Two identical runners, 2,000 a year, carry a refrigerator of 252 kg when loaded, and either may have to hold its door. Along one line, measured back from the cabinet's front face, each supports the cabinet's bottom sheet from 3 to 349 mm, stands on M10 levelling feet at 25 and 500 mm, whose stems pass through weld nuts made for 12.5 mm holes and rise 23 mm above its underside, and carries a compressor plate by M5 screws at 380 and 460 mm; sheet and plate lie 40 mm apart. On the same line the door's pivot pin stands 33 mm ahead of the face and its stop post 9 mm ahead, both hexagons 13 mm across flats with M8 stubs below, which a person leaning on the open door pushes in opposite directions with 1,700 N, 13 mm above the runner; a grille leaves 15.2 mm outboard of the line and 53 mm ahead of the face.

A 30 x 40 x 3 mm box section suits this better than a solid bar or a channel. The feet's stems rise inside it, and the pin and post get two walls to hold them, 37 mm apart.

The upper wall is broached to a 13.2 mm hexagon, so neither can turn. The lower wall has 8.2 mm holes for the stubs. Under the lean, the upper wall takes 1,700 x (37 + 14.5) / 37 = 2,370 N on one flat, about 7.5 x 3 mm, or 105 MPa. S355 bears that with a good margin.

Behind 349 mm nothing supports the rail from above. With a quarter of the weight on the rear foot, bending is 620 x 151 / 3,630 = 26 MPa.

It is sawn to 575 mm, which leaves 10 mm of metal ahead of the front hexagon. Every hole lies on the centreline, so one part serves left and right. It is powder-coated after welding.

CAD program (build123d, mm):

```python
"""Base rail."""

from build123d import *

DEPTH = 527
Z_BASE = 92
RAIL_W, RAIL_H, RAIL_T, RAIL_Y = 30, 40, 3, (-50, DEPTH - 2)  # base rails
FOOT_Y = (25, 500)
NUT_COLLAR = 12.5
X_PIVOT = 284
Y_PIVOT = -33
PIN_D = 8
COLLAR_AF = 13
HEX_HOLE = COLLAR_AF + 0.2
POST_Y = 24
Z_BAY = Z_BASE - RAIL_H
BAY_Y = (360, 480)
SIDES = (-1, 1)
BAY_SCREWS = [(s * X_PIVOT, y, Z_BAY) for s in SIDES for y in (BAY_Y[0] + 20, BAY_Y[1] - 20)]
Z = Vector(0, 0, 1)
CUT = Mode.SUBTRACT


def at(point, way, back=0):
    """A place whose z points along way, so far forward along it from the point, or back if negative."""
    return Plane(Vector(point) + way * back, z_dir=way).location


def holes(points, way, d, reach=5):
    """Round holes that reach so far to both sides of each point."""
    with Locations(*[at(p, way) for p in points]):
        Cylinder(d / 2, 2 * reach, mode=CUT)


def hexagon(flats, z):
    with BuildPart() as p:
        with BuildSketch(Plane.XY.offset(z[0])):
            RegularPolygon(flats / 2, 6, major_radius=False)
        extrude(amount=z[1] - z[0])
    return p.part


HEX_HOLES = (Y_PIVOT, Y_PIVOT + POST_Y)


def rail_holes():
    """Pivot pin and stop post pass both walls, keyed in the upper one; below are the feet and the rivet nuts of the compressor plate."""
    top, under = RAIL_H / 2, -RAIL_H / 2
    return [*[((0, y, z), d) for y in HEX_HOLES for z, d in ((top, COLLAR_AF), (under, PIN_D + 0.2))],
            *[((0, y, under), NUT_COLLAR) for y in FOOT_Y], *[((0, y, under), 7) for _, y, _ in BAY_SCREWS[:2]]]


with BuildPart() as p:
    with BuildSketch(Plane.XZ.offset(-RAIL_Y[0])):
        RectangleRounded(RAIL_W, RAIL_H, 2 * RAIL_T)
        RectangleRounded(RAIL_W - 2 * RAIL_T, RAIL_H - 2 * RAIL_T, RAIL_T, mode=CUT)
    extrude(amount=RAIL_Y[0] - RAIL_Y[1])
    for point, d in rail_holes():
        holes([point], Z, d)
    with Locations(*[(0, y, RAIL_H / 2) for y in HEX_HOLES]):
        add(hexagon(HEX_HOLE, (-RAIL_T, 0)), mode=CUT)

result = p.part
```
